- Closes the belt case on the rear of a welding robot's elbow against dust and fingers. 400 a year.
- Datum: the axis of the large pulley, on the case's rim. The motor's axis is at (−111.1, 0) mm.
- Rim outline: radius 85 about the datum and 55 about the motor's axis, joined by tangents.
- M4 threads: at radius 79.5 about the datum, at 0°, 55°, 100°, 235° and 305°; at radius 49.5 about the motor's axis, at 110°, 160°, 200° and 250°.
- A flat rubber seal, 0.8 mm when squeezed, lies on the rim.
- A plastic tube, 53.6 mm across, turns slowly about the datum and ends 5 mm above the rim. A welding cable runs through it.
- Pulley screws turn 3 mm below the rim, and the end of the motor's shaft 2 mm below it.
- The elbow is swung about, so weight counts.

Apart from the tube, everything inside ends below the rim, so the cover can be flat. A flat plate needs no tool and can be cut straight to the rim's outline, about 251 × 170 mm.

I take 3 mm aluminium. The cover has to press the seal between screws up to 119 mm apart, and thin sheet would bow there. Steel of that thickness would weigh almost three times as much on a moving elbow.

The hole for the tube is 56 mm, 1.2 mm clear all round, so the turning plastic never touches metal. The seal can close that gap. With the seal below it, the cover's outer face lies 3.8 mm above the rim. The tube stands 1.2 mm proud of it, and the cable can't rub on the edge of the hole.

Nine 4.5 mm holes take the M4 screws. The plate is tumbled to break its edges, then painted.

The part in CadQuery (millimetres):

```python
"""Belt cover. The large pulley's axis is at x = 0, y = 195; the underside, which lies on the seal, is z = 0."""

import math
import cadquery as cq


def polar(pcd, angles, centre=(0, 0)):
    return [(centre[0] + pcd / 2 * math.cos(math.radians(a)), centre[1] + pcd / 2 * math.sin(math.radians(a))) for a in angles]


ELBOW_RISE = 195  # from the origin up to the large pulley's axis
CLEAR = {3: 3.4, 4: 4.5, 5: 5.5, 6: 6.6, 8: 9, 10: 11}
HTD = {"3M": (3, 0.38, 1.28, 1.9, 0.8), "5M": (5, 0.57, 2.16, 3.2, 1.2)}


def pitch_r(form, teeth):
    return HTD[form][0] * teeth / math.tau


def belt_span(belt):
    """Distance between the pulleys' axes."""
    form, small, large, teeth = belt
    r1, r2, span = pitch_r(form, small), pitch_r(form, large), 100
    for _ in range(20):
        lean = math.asin((r2 - r1) / span)
        span = (HTD[form][0] * teeth - r1 * (math.pi - 2 * lean) - r2 * (math.pi + 2 * lean)) / (2 * math.cos(lean))
    return span


BELT_4 = ("5M", 28, 50, 84)  # tooth form, teeth of both pulleys, teeth of the belt
J4_MOTOR_Y = -belt_span(BELT_4)
CASE_OUTLINE = [(0, ELBOW_RISE, 85), (J4_MOTOR_Y, ELBOW_RISE, 55)]
J4_AXIS = (0, ELBOW_RISE)
BELT_COVER_SCREWS = polar(159, (0, 55, 100, 235, 305), J4_AXIS) + polar(99, (110, 160, 200, 250), (J4_MOTOR_Y, ELBOW_RISE))
GUARD_D = 54
BELT_COVER_T = 3

# The outline wraps both circles; its straight sides touch them at (dx, dy) times the radius
(x1, y1, r1), (x2, y2, r2) = CASE_OUTLINE
dx = (r1 - r2) / (x2 - x1)
dy = math.sqrt(1 - dx**2)

result = (
    cq.Workplane("XY")
    .moveTo(x1 + r1 * dx, y1 + r1 * dy)
    .threePointArc((x1 + r1, y1), (x1 + r1 * dx, y1 - r1 * dy))
    .lineTo(x2 + r2 * dx, y2 - r2 * dy)
    .threePointArc((x2 - r2, y2), (x2 + r2 * dx, y2 + r2 * dy))
    .close()
    .pushPoints([J4_AXIS])
    .circle((GUARD_D + 2) / 2)
    .pushPoints(BELT_COVER_SCREWS)
    .circle(CLEAR[4] / 2)
    .extrude(BELT_COVER_T)
)
```
